A white cap closes the middle of each false knee joint on a toy dinosaur and holds a decorative ring against the leg. Heights here run outward from the leg's flat seat. The leg's wall is 2 mm thick there, with a 2.5 mm hole on the knee's axis that can be reached only from inside the leg. The ring has a 5.2 mm hole, and above it a recess with its floor at 4.0 mm, 18.2 mm across and 1.8 mm deep. Small fingers will pick at the cap, so it must not come off, and no fastener may show outside. A toy has four; that makes 240,000 a year.

Nothing may show outside, so the screw comes from inside the leg. The cap has a stem, 5 mm across, that passes through the ring and takes a 2.2 x 6.5 mm screw. After the 2 mm wall, 4.5 mm of the screw is in the stem. The pilot ends at 5.3 mm, which leaves 1.8 mm of plastic above it under the sunk pattern.

The stem stops 0.05 mm above the leg, so the screw clamps the ring first and then bottoms, and cannot crush it.

The head is 18 mm across and sits in the ring's recess with 0.1 mm of play. It stands 1.8 mm proud, with its edge bevelled. Only a 1.3 mm skirt rests on the ring. The space inside the skirt is hollow, which keeps the disc at 1.8 mm and most of its face free of sink marks. The stem's wall is 1.7 mm, nearly as thick as the disc, so a shallow sink can show in the middle, where the smaller sunk ring breaks it up. Arcs and rings are sunk 0.5 mm. ABS, moulded, holds the screw and matches the white body.

CAD program (CadQuery, mm):

```python
"""Knee cap."""

import math
import cadquery as cq

DRAFT = 0.7  # of bosses, ribs and bores
TAPER = math.tan(math.radians(DRAFT))
GROOVE_DEPTH = 0.5
SCREW_PILOT = 1.65
KNEE_CAP_R = 9
KNEE_CAP_HEIGHT = 7.6
KNEE_CAP_SEAT = 4.0
KNEE_STEM = 5.0


def drafted(start, way, length, d):
    """A post or cored hole of size d at start, which widens by its draft."""
    return cq.Workplane(obj=cq.Solid.makeCone(d / 2, d / 2 + length * TAPER, length, cq.Vector(*start), cq.Vector(*way)))


def turned(points):
    """An (r, z) polygon turned about z."""
    return cq.Workplane("XZ").polyline(points).close().revolve(360, (0, 0), (0, 1))


seat, top = KNEE_CAP_SEAT, KNEE_CAP_HEIGHT
cap = turned([(0, 0.05), (KNEE_STEM / 2 - 0.1, 0.05), (KNEE_STEM / 2, top - 1.8), (KNEE_CAP_R - 1.4, top - 1.8), (KNEE_CAP_R - 1.3, seat), (KNEE_CAP_R, seat), (KNEE_CAP_R - 0.1, top - 0.6), (KNEE_CAP_R - 0.7, top), (0, top)])

# four sunk arcs and two rings
groove_plane = cq.Workplane("XY", origin=(0, 0, top))
arcs = groove_plane.circle(7.4).circle(5.8).extrude(-GROOVE_DEPTH)
for angle in (45, -45):
    arcs = arcs.cut(cq.Workplane("XY").box(20, 2.6, 4).rotate((0, 0, 0), (0, 0, 1), angle).translate((0, 0, top)))
cap = cap.cut(arcs)
for r in (4.3, 2.0):
    cap = cap.cut(groove_plane.circle(r).circle(r - 0.7).extrude(-GROOVE_DEPTH))

cap = cap.cut(drafted((0, 0, 5.3), (0, 0, -1), 6, SCREW_PILOT - 0.05))

result = cap
```
